The sprung lid of an outdoor cord connector swings through 110 degrees on this part. It goes in from one side, after lid and spring are in place, and then stays for the connector's life.

Sizes count from the middle of the hinge, along its axis:

- Bracket: two nylon cheeks from 15 to 18 mm out on each side, with 6.1 mm round holes. Round each hole the outer face has an oval recess, 10.8 × 9.4 mm and 0.8 mm deep.
- Lid: two ears from 8.5 to 14.5 mm out on each side, with oval eyes 6.2 mm wide and 8.5 mm long.
- Spring: its coil lies between the ears, and its bore shrinks to 8 mm with the lid open.

Someone may lean on the open lid with 50 N at its edge, 98 mm from the hinge. The lid then levers on a stop 10 mm from the hinge, so each ear bears with up to (50 × 98 / 10 + 50) / 2 = 270 N.

Expect mud, rain and harbour air. Quantity: 20,000 a year.

A plain 6 mm shank suits the holes with 0.1 mm of play and leaves the spring's coil 1 mm clear all round. Bending is greatest between the ears: 270 N × 4.6 mm / 21.2 mm³ = 59 MPa, which is little for stainless 304. That steel also needs no coating, though harbour air may stain it.

The pin enters from one side, so only one end can have its head beforehand. That head is 9 mm across and sits in the 9.4 mm wide recess. The other end is hollow, 4.4 mm in the bore, which leaves a 0.8 mm wall. It is flared to 8 mm after fitting. A thin wall spreads with far less force than a solid 6 mm end, and the cheek behind it is only 2.2 mm of nylon. The flare is 0.8 mm thick and ends flush with the cheek.

The grip of 34.4 mm equals the distance between the two recess floors. Cold heading forms head and hollow tail from wire with hardly any waste, which pays at 20,000 a year.

The part in FreeCAD (millimetres):

```python
"""Hinge pin."""

import FreeCAD as App
import Part
from FreeCAD import Vector

BRACKET_W = 36
EYE_RECESS = 0.8
PIN_D, PIN_HEAD_D, PIN_HEAD_H, PIN_DISH = 6, 9, 1.8, 0.5
PIN_GRIP = BRACKET_W - 2 * EYE_RECESS
PIN_BORE, PIN_BORE_L, FLARE_D, FLARE_T = 4.4, 3, 8, 0.8


def turned(*profile, angle=360):
    """A profile of (r, z) revolved about Z."""
    points = [Vector(r, 0, z) for r, z in profile]
    face = Part.Face(Part.makePolygon(points + points[:1]))
    return face.revolve(Vector(0, 0, 0), Vector(0, 0, 1), angle)


def pin_profile():
    """The hinge pin down to where its tail is flared; the dished head stands on z = 0."""
    return [(PIN_BORE / 2, PIN_BORE_L - PIN_GRIP), (0, PIN_BORE_L + 0.8 - PIN_GRIP), (0, PIN_HEAD_H - PIN_DISH), (PIN_HEAD_D / 2 - 0.4, PIN_HEAD_H),
            (PIN_HEAD_D / 2, PIN_HEAD_H - 0.3), (PIN_HEAD_D / 2, 0), (PIN_D / 2, 0)]


pin = turned(*pin_profile(), (PIN_D / 2, -PIN_GRIP), (FLARE_D / 2, -PIN_GRIP), (FLARE_D / 2, -PIN_GRIP - FLARE_T), (PIN_BORE / 2, -PIN_GRIP - FLARE_T))

result = pin
Part.show(result)
```
